Behind a motor's rear bearing sits an optical encoder. This part holds its lamp and circuit board in place on either side of the turning disc. Heights run rearward from the housing's end face; angles are counter-clockwise from the lamp, seen from the rear.

- Housing: 35 mm bearing bore, with the bearing's face 4.5 mm inside. A wave washer, 34.6 × 29 mm, must be held at 1.7 mm height there and pushes with 60 N. M3 threads at 25 mm radius, at 30°, 150° and 270°.
- Lamp: can 4.7 mm wide with a 5.4 mm foot flange, 5.5 mm tall, at 16.5 mm radius, top at 9.5 mm. The flange has a tab that stands out 1 mm. Tab and leads point outward.
- Glass disc: 42 mm across, from 11.5 mm.
- Board: 1.6 mm thick, front face at 17.7 mm, holes at 24.5 mm radius, at 90°, 210° and 330°, for tapping screws 2.2 × 6.5 mm.
- A 14 mm shaft turns through the middle. From 3.5 mm it carries the disc's hub, which is 17 mm across, and 23 mm from 10 mm on. Room is 59 mm across.
- Up to 100 °C. 10,000 a year.

One moulding replaces a plate, a lamp holder and three spacers. PPS with 40 % glass keeps its shape at 100 °C, which the lamp's position under the tracks depends on.

A 34.9 mm spigot enters the bearing bore and centres the part. It reaches 2.8 mm in, which leaves the washer its 1.7 mm, and it is hollow to 29 mm to match the washer's inside. The plate behind it is 57.6 mm across and 2.5 mm thick, with a 16 mm hole that clears the shaft by 1 mm. Its rear face stays 1 mm short of the disc's hub.

Three drafted posts rise to the board at 17.7 mm, with holes for self-tapping screws. They pass the glass disc with about 1.1 mm to spare.

The lamp stands in a tower with a pocket 5.85 mm wide, whose floor at 4 mm sets the lamp's top at 9.5 mm. A 3.4 mm slot, open at the top, runs outward for the flange's tab and reaches below that floor for the leads. Glue holds the lamp in its pocket. Every shape draws along the axis, so the mould needs no slides.

The part in CadQuery (millimetres):

```python
"""Encoder base. z = 0 is the housing's end face, z runs to the rear, and the lamp lies on +x.

Stations (Z_...) are measured from the motor's front flange face, negative to the rear.
BASE_SCREWS and POSTS are angles seen from the front, so the code reverses their signs.
"""

import math
import cadquery as cq

FLANGE_T = 13
DRAFT = 1
FRAME_L = 120
Z_FRAME = -FLANGE_T
Z_REAR = Z_FRAME - FRAME_L
NECK_END = 53
SMALL_THREAD = 7
Z_NECK = Z_REAR - NECK_END
M3_CLEAR = 3.4
REAR_BEARING, Z_REAR_BEARING = (15, 35, 11), -181.5  # 6202: bore, outside and width; station of its rear face
WAVE_WASHER = (34.6, 29, 0.4, 1.7)
BASE_D, BASE_T, BASE_BORE, BASE_SCREW_R, BASE_SCREWS = 57.6, 2.5, 16, 25, (90, 210, 330)
BASE_PLAY = 0.1  # the bearing's bore centres the base
POST_R, POSTS, POST_D, POST_HOLE = 24.5, (30, 150, 270), 4.6, 1.75
TRACK_R = 16.5
LAMP_H = 5.5
TOWER_D = 8
TOWER_H = 9
LAMP_POCKET_D = 5.85
LAMP_SLOT_W = 3.4
Z_CODE_DISC = -197.5
CODE_DISC_T = 1
ARRAY, GRATING = (7, 9, 3.5), (6, 8, 0.7)
ENCODER_GAP = 1  # from the glass disc to the grating on the board's sensor; the shaft's thrust and a cold start take 0.25 of it
Z_BOARD = Z_CODE_DISC - CODE_DISC_T - ENCODER_GAP - GRATING[2] - ARRAY[2]
BASE_SPIGOT = Z_REAR_BEARING - WAVE_WASHER[3] - Z_NECK


def polar(r, angle):
    return r * math.cos(math.radians(angle)), r * math.sin(math.radians(angle))


def level(z):
    return cq.Workplane("XY", origin=(0, 0, z))


BASE_H = Z_NECK - Z_BOARD
LAMP_FOOT = TOWER_H + 0.5 - LAMP_H

spigot, posts = (REAR_BEARING[1] - BASE_PLAY) / 2, [polar(POST_R, -a) for a in POSTS]
screws = [polar(BASE_SCREW_R, -a) for a in BASE_SCREWS]

base = level(0).circle(BASE_D / 2).circle(BASE_BORE / 2).extrude(BASE_T)
# enters the bearing's bore, and seats the wave washer
base = base.union(level(0).circle(spigot).circle(WAVE_WASHER[1] / 2).extrude(-BASE_SPIGOT))

base = base.union(level(BASE_T).pushPoints(posts).circle((POST_D + 0.5) / 2).extrude(BASE_H - BASE_T, taper=DRAFT))
base = base.cut(level(BASE_H).pushPoints(posts).circle((POST_HOLE + 0.05) / 2).extrude(-SMALL_THREAD, taper=0.5))

base = base.union(level(BASE_T).center(TRACK_R, 0).circle((TOWER_D + 0.3) / 2).extrude(TOWER_H - BASE_T, taper=DRAFT))
base = base.cut(level(TOWER_H).center(TRACK_R, 0).circle(LAMP_POCKET_D / 2).extrude(LAMP_FOOT - TOWER_H, taper=DRAFT))
base = base.cut(
    level(TOWER_H)
    .center(TRACK_R + (TOWER_D - LAMP_SLOT_W / 2) / 2, 0)
    .rect(TOWER_D + LAMP_SLOT_W / 2, LAMP_SLOT_W)
    .extrude(BASE_T - TOWER_H, taper=DRAFT)
)  # way out for the lamp's leads

base = base.cut(level(0).pushPoints(screws).circle(M3_CLEAR / 2).extrude(BASE_T))

result = base
```
